This piece ties the right wall of a cable drag chain to the machine frame. Millimetres from its pin: x toward the carriage, y toward the bend's centre, z outward from mid-wall.

- First link's ear (z below 0, radius 22.5): 12 journal reaching z 3.2; three lugs to z 2.4, radii 10–18.5, at 170–190° and every 120°. It swings 0.05–50°.
- Pin head: 15 × 1.6, on the journal's end.
- Two M5 bolts at z 2, 4 N·m, washers 10 across, through whichever face the machine offers: top or bottom, 10.5 and 28.5 from the frame end; or end face, y ±8.5.
- Steel bushes at all six bolt places: 6.75 across, 4.48 long, flange 8.6 × 0.7.
- Crossbars at x −23.2, cable faces y ±15: lips 9 apart, 1.5 thick, 5.2 long; windows 10.6 × 5.5, centred 7.75 from the wall.
- Cable space begins at z −4.5.
- 150 N pull, 1.5 N·m on the stops.
- Oil mist, 80 °C; 30,000 yearly.

The bracket has to hold a swinging ear at one end and, at the other, two bolts through any of three faces. I mould it in PA6-GF30, drawn along the pin axis, with slides for the bolt holes and keys.

The ear lies over the link's ear. Its 12.3 mm socket gives the journal 0.3 mm of play. Three blind pockets of 69.95° leave the 20° lugs exactly the swing asked for. A 34 mm pad stands 0.5 mm proud and keeps the pin's head nominally 0.2 mm below the rubbing face.

The block is 11 mm thick, with an open pocket inside a 4.4 mm frame. The pocket floor is 5.1 mm from the bolt axes, just clear of a washer's 5 mm radius. The bush holes are 6.7 mm, for a press fit.

Two ledges carry the crossbars, with shoulders that catch the lips by about 0.5 mm a side. Their 8 mm keys stand in the windows. A groove behind the ear and holes from the ledge tips core out the thick places.

The model, in build123d:

```python
"""Right fixed bracket."""

from math import asin, degrees, radians, tan
from build123d import *

PITCH = 46.4
HEIGHT = 45
INSIDE_H, INSIDE_W = 30, 50
BEND_R = 55
SWING = round(2 * degrees(asin(PITCH / 2 / BEND_R)))
CAMBER = 0.05  # each pivot stops short of straight, so that the free run arches and comes level when filled
DRAFT, RIB_DRAFT = 1, 0.5
EDGE_R, HOLLOW_R, ROOT_R = 0.4, 0.7, 0.3
PLAY, SNAP_PLAY, SWING_GAP = 0.3, 0.1, 0.4
HALF_WALL = 4.5
EAR_R = HEIGHT / 2
LAP_R = EAR_R + SWING_GAP
HORN_X, HORN_R = 15, 1.5
PAD_D, PAD_H = 34, 0.5
NOTCH_W, NOTCH_DEPTH, NOTCH_ANGLE = 6, 1.5, 225
DIMPLE_D, DIMPLE_DEPTH, DIMPLES_AT = 3, 0.2, ((0, -13.5), (9.5, 13))  # where the ejectors bear
GATE_FLAT = 0.5  # keeps the gate's stub out of the running gap
JOURNAL_D, BORE_D = 12, 7.2
MOUTH_D, MOUTH_LEAD = 13.2, 45  # the socket's lead-in
SEAT_D, SEAT_DEPTH = 8.6, 1.7  # room for the pin's barbs, depth
SHOULDER_Z = SEAT_DEPTH - HALF_WALL
LUGS, LUG_ANGLE, LUG_RADII, LUG_H = 3, 20, (10, 18.5), 2.4
LUG_FOOT, EAR_HOLLOW = LUG_ANGLE + 6, 1.8
HEAD_SEAT_D = 15.4
HEAD_H = 1.6
HEAD_SUNK = 0.2
HEAD_Z = HALF_WALL + PAD_H - HEAD_SUNK - HEAD_H
HEAD_SEAT_Z = HEAD_Z - PLAY / 2
BAR_H = 7.2
DECK_T = 1.5
WINDOW_L = 5.5
WINDOW_Y = 17.25
JAW_Y = 19.5
JAW_GAP = 9
LIP_T = 1.5
LEDGE_L, LEDGE_SUNK = 11.5, 0.5
LEDGE_Y = (INSIDE_H / 2 + LEDGE_SUNK, INSIDE_H / 2 + BAR_H - DECK_T)
CATCH, PINCH, LEDGE_LAND, LEDGE_LEAD = 0.5, 0.05, 0.6, 10
NECK_W = JAW_GAP + PINCH
LEDGE_W = NECK_W + 2 * CATCH
GUSSET_L, GUSSET_PITCH, GUSSET_TAPER = 4.5, 3.5, 3
BRACKET_KEY_W = 8
KEY_H = 1.4
KEY_FROM = INSIDE_W / 2 - WINDOW_Y - WINDOW_L / 2 + PLAY / 2
KEY_L = WINDOW_L - PLAY
CORE_W, CORE_H, CORE_Y, CORE_FLOOR = 6.6, 2.6, 17.9, 3
BRACKET_L, BRACKET_T, CORNER_R = 60, 11, 1
FRAME_Z = BRACKET_T - HALF_WALL
FRAME_T, POCKET_FROM = 4.4, 24.5
FLOOR_T = 1.4  # clears an ISO 7089 M5 washer and the corners of an ISO 4032 nut
FIXED, MOVING = -1, 1  # the way in which each block lies from its pin
RAMP = {FIXED: (18, 20), MOVING: (19, 23)}
BRACKET_CORE_W = 3.6
GROOVE_R, GROOVE_ARC, GROOVE_W = 21.4, 76, 2.4
GROOVE_FLOOR = {FIXED: 2.8, MOVING: -EAR_HOLLOW}
BOLT_END, BOLT_PITCH, BOLT_ACROSS = 10.5, 18, 63  # M5 bolts at 4 N m, through the top, bottom or end face
END_BOLT_PITCH = 17
WALL_Z = INSIDE_W / 2 + HALF_WALL
BOLT_Z = BOLT_ACROSS / 2 - WALL_Z
BUSH_HOLE_D = 6.7


def drafted(outline, start, end, angle=DRAFT, rim=0):
    """The outline drawn from one height to another, narrowing on the way, with its far rim rounded."""
    with BuildPart() as prism:
        with BuildSketch(Plane.XY.offset(start)):
            add(outline)
        extrude(amount=end - start)
        draft(prism.faces().sort_by(Axis.Z)[1:-1], Plane((0, 0, start), z_dir=(0, 0, end - start)), angle)
        if rim:
            fillet(prism.edges().group_by(Axis.Z)[-1 if end > start else 0], rim)
    return prism.part


def disc(diameter, x=0):
    return Face(Wire.make_circle(diameter / 2, Plane((x, 0, 0))))


def lap(pin_x):
    """The room in which two ears overlap and swing."""
    with BuildSketch() as room:
        with Locations((pin_x, 0)):
            Circle(LAP_R)
            Rectangle(2 * HORN_X, 2 * HEIGHT)
    return room.sketch


def lapped(outline, pin_x, way):
    """The outline cut back round the neighbour's ear at pin_x; what lies toward `way` stays, with two horns."""
    with BuildSketch() as leaf:
        add(outline)
        add(lap(pin_x), mode=Mode.SUBTRACT)
        fillet([v for v in leaf.vertices() if abs(v.X - pin_x - way * HORN_X) < 0.01], HORN_R)
    return leaf.sketch


def sector(start, arc, grow=0):
    """A ring sector about the pin, for a stop lug or its pocket."""
    r0, r1 = LUG_RADII[0] - grow, LUG_RADII[1] + grow
    with BuildSketch() as outline:
        with BuildLine():
            inner, outer = CenterArc((0, 0), r0, start, arc), CenterArc((0, 0), r1, start, arc)
            Line(inner @ 0, outer @ 0)
            Line(inner @ 1, outer @ 1)
        make_face()
        fillet(outline.vertices(), HOLLOW_R)
    return outline.sketch


def rim_cut(angle, depth, width, face_z):
    """A shallow notch or flat in the rim of the ear at the origin."""
    with BuildSketch() as notch:
        with PolarLocations(EAR_R, 1, angle):
            RectangleRounded(2 * depth, width, EDGE_R)
    return drafted(notch.sketch, face_z, 0)


def inner_leaf(outline):
    """Inner half of the wall. Its ear, at the origin, carries the journal and the stop lugs."""
    with BuildPart() as leaf:
        add(drafted(outline, 0, -HALF_WALL, rim=EDGE_R))
        extrude(lap(0), -PLAY / 2, mode=Mode.SUBTRACT)
        with PolarLocations(0, LUGS):
            add(drafted(sector(180 - LUG_ANGLE / 2, LUG_ANGLE), -PLAY / 2, LUG_H, rim=EDGE_R))
        add(drafted(disc(JOURNAL_D), -PLAY / 2, HEAD_Z, RIB_DRAFT, EDGE_R))
        lap_face = leaf.faces().filter_by(Plane.XY).sort_by(Axis.Z)[1]
        fillet(lap_face.inner_wires().edges(), ROOT_R)
        with PolarLocations(0, LUGS):  # hollows between the lugs keep the wall even
            add(drafted(sector(180 + LUG_FOOT / 2, 360 / LUGS - LUG_FOOT), 0, -EAR_HOLLOW), mode=Mode.SUBTRACT)
        add(drafted(disc(BORE_D), SHOULDER_Z, HEAD_Z, -RIB_DRAFT), mode=Mode.SUBTRACT)
        add(drafted(disc(SEAT_D), -HALF_WALL, SHOULDER_Z), mode=Mode.SUBTRACT)
        add(rim_cut(NOTCH_ANGLE, NOTCH_DEPTH, NOTCH_W, -HALF_WALL), mode=Mode.SUBTRACT)
        add(rim_cut(180, GATE_FLAT, EAR_R, -HALF_WALL), mode=Mode.SUBTRACT)
        with BuildSketch(Plane.XY.offset(-HALF_WALL)):
            with Locations(*DIMPLES_AT):
                Circle(DIMPLE_D / 2)
        extrude(amount=DIMPLE_DEPTH, mode=Mode.SUBTRACT)
    return leaf.part


def outer_leaf(body, pin_x):
    """Outer half of the wall. Its ear has the rubbing pad, the socket and the blind stop pockets."""
    pocket = sector(180 - LUG_ANGLE / 2 + CAMBER, LUG_ANGLE + SWING - CAMBER, grow=SWING_GAP)
    with BuildPart() as leaf:
        add(body)
        extrude(lap(pin_x), PLAY / 2, mode=Mode.SUBTRACT)
        add(drafted(disc(PAD_D, pin_x), HALF_WALL, HALF_WALL + PAD_H))
        add(drafted(disc(HEAD_SEAT_D, pin_x), HALF_WALL + PAD_H, HEAD_SEAT_Z), mode=Mode.SUBTRACT)
        add(drafted(disc(JOURNAL_D + PLAY, pin_x), -PLAY / 2, HEAD_Z, RIB_DRAFT), mode=Mode.SUBTRACT)
        add(drafted(disc(MOUTH_D, pin_x), 0, LUG_H, MOUTH_LEAD), mode=Mode.SUBTRACT)
        with Locations((pin_x, 0)), PolarLocations(0, LUGS):
            add(drafted(pocket, -PLAY / 2, LUG_H + PLAY), mode=Mode.SUBTRACT)
    return leaf.part


def ledge_head(play=0):
    """Section of a ledge's head: square shoulders for the bar's lips, and flanks that lead them in."""
    shoulder, land = INSIDE_H / 2 + LIP_T + SNAP_PLAY, LEDGE_W / 2 + play
    top = land - (LEDGE_Y[1] - shoulder - LEDGE_LAND) * tan(radians(LEDGE_LEAD))
    flank = [(land, shoulder - play), (land, shoulder + LEDGE_LAND), (top, LEDGE_Y[1])]
    with BuildSketch() as head:
        Polygon(*flank, *[(-x, y) for x, y in reversed(flank)], align=None)
    return head.sketch


def ledges(x, key_w):
    """Both ledges of a plate. Each has a key that stands in a bar's window, between two ramps for a screwdriver."""
    with BuildSketch() as neck:
        with Locations((0, sum(LEDGE_Y) / 2)):
            Rectangle(NECK_W, LEDGE_Y[1] - LEDGE_Y[0])
        chamfer(neck.vertices().group_by(Axis.Y)[-1], (NECK_W - key_w) / 2 - SNAP_PLAY)
        fillet(neck.vertices().group_by(Axis.Y)[0], EDGE_R)
    with BuildSketch() as key:
        with Locations((0, LEDGE_Y[1])):
            RectangleRounded(key_w, 2 * KEY_H, EDGE_R)
    with BuildPart() as pair:
        add(drafted(neck.sketch, -HALF_WALL, -HALF_WALL - LEDGE_L, RIB_DRAFT))
        add(drafted(ledge_head(), -HALF_WALL, JAW_Y - WALL_Z, RIB_DRAFT))
        add(drafted(key.sketch, -HALF_WALL - KEY_FROM, -HALF_WALL - KEY_FROM - KEY_L, RIB_DRAFT))
        with Locations((0, LEDGE_Y[0])), GridLocations(GUSSET_PITCH, 0, 2, 1):
            add(drafted(disc(2 * LEDGE_SUNK), -HALF_WALL, -HALF_WALL - GUSSET_L, GUSSET_TAPER))
        mirror(about=Plane.XZ)
    return Pos(x, 0, 0) * pair.part


def corings(way, width, face_z):
    """Blind holes from the ledges' tips, inside the crossbars, into the thick of the wall behind them."""
    with BuildSketch() as section:
        with Locations((way * (PITCH - CORE_W + width) / 2, CORE_Y)):
            SlotOverall(width, CORE_H)
    with BuildPart() as pair:
        add(drafted(section.sketch, -HALF_WALL - LEDGE_L, face_z - CORE_FLOOR, RIB_DRAFT))
        mirror(about=Plane.XZ)
    return pair.part


def bolt_faces(way):
    """Where the six bushes of a bracket end, each with z pointing out of the block."""
    sides = [Plane((way * (BRACKET_L - BOLT_END - k * BOLT_PITCH), s * EAR_R, BOLT_Z), z_dir=(0, s, 0))
             for s in (1, -1) for k in (0, 1)]
    return sides + [Plane((way * BRACKET_L, s * END_BOLT_PITCH / 2, BOLT_Z), z_dir=(way, 0, 0)) for s in (1, -1)]


def bracket_pocket(way):
    """The room for bolt heads and nuts, open to the outside."""
    with BuildSketch() as pocket:
        with Locations((way * (POCKET_FROM + BRACKET_L - FRAME_T) / 2, 0)):
            RectangleRounded(BRACKET_L - FRAME_T - POCKET_FROM, HEIGHT - 2 * FRAME_T, HOLLOW_R)
    return drafted(pocket.sketch, FRAME_Z, FLOOR_T - HALF_WALL, RIB_DRAFT)


def root_groove(way):
    """Cores out the thick root of a bracket's ear, from its hidden face."""
    with BuildSketch() as groove:
        with BuildLine(mode=Mode.PRIVATE):
            arc = CenterArc((0, 0), GROOVE_R, (180 if way == FIXED else 0) - GROOVE_ARC / 2, GROOVE_ARC)
        SlotArc(arc.edge(), GROOVE_W)
    return drafted(groove.sketch, 0, GROOVE_FLOOR[way])


way = FIXED

with BuildSketch() as outline:
    Circle(EAR_R)
    with Locations((way * BRACKET_L / 2, 0)):
        Rectangle(BRACKET_L, HEIGHT)
    fillet([v for v in outline.vertices() if abs(v.X) > PITCH], CORNER_R)
whole, cut_back = outline.sketch, lapped(outline.sketch, 0, way)
with BuildPart() as outer:
    add(drafted(whole if way == FIXED else cut_back, 0, FRAME_Z, rim=EDGE_R))
    with BuildSketch(Plane.XZ):  # the frame ramps down to the thickness of the links
        with BuildLine():
            Polyline((-way * PITCH, HALF_WALL), (way * RAMP[way][0], HALF_WALL), (way * RAMP[way][1], FRAME_Z),
                     (-way * PITCH, FRAME_Z), close=True)
        make_face()
    extrude(amount=HEIGHT, both=True, mode=Mode.SUBTRACT)
with BuildPart() as block:
    add(outer_leaf(outer.part, 0) if way == FIXED else outer.part)
    add(drafted(cut_back, 0, -HALF_WALL, rim=EDGE_R) if way == FIXED else inner_leaf(whole))
    add(ledges(way * PITCH / 2, BRACKET_KEY_W))
    add(corings(way, BRACKET_CORE_W, FRAME_Z), mode=Mode.SUBTRACT)
    add(bracket_pocket(way), mode=Mode.SUBTRACT)
    add(root_groove(way), mode=Mode.SUBTRACT)
    if way == FIXED:
        add(rim_cut(0, GATE_FLAT, EAR_R, HALF_WALL), mode=Mode.SUBTRACT)
    with Locations(*bolt_faces(way)):
        Hole(BUSH_HOLE_D / 2, FRAME_T + 1)

result = block.part
```
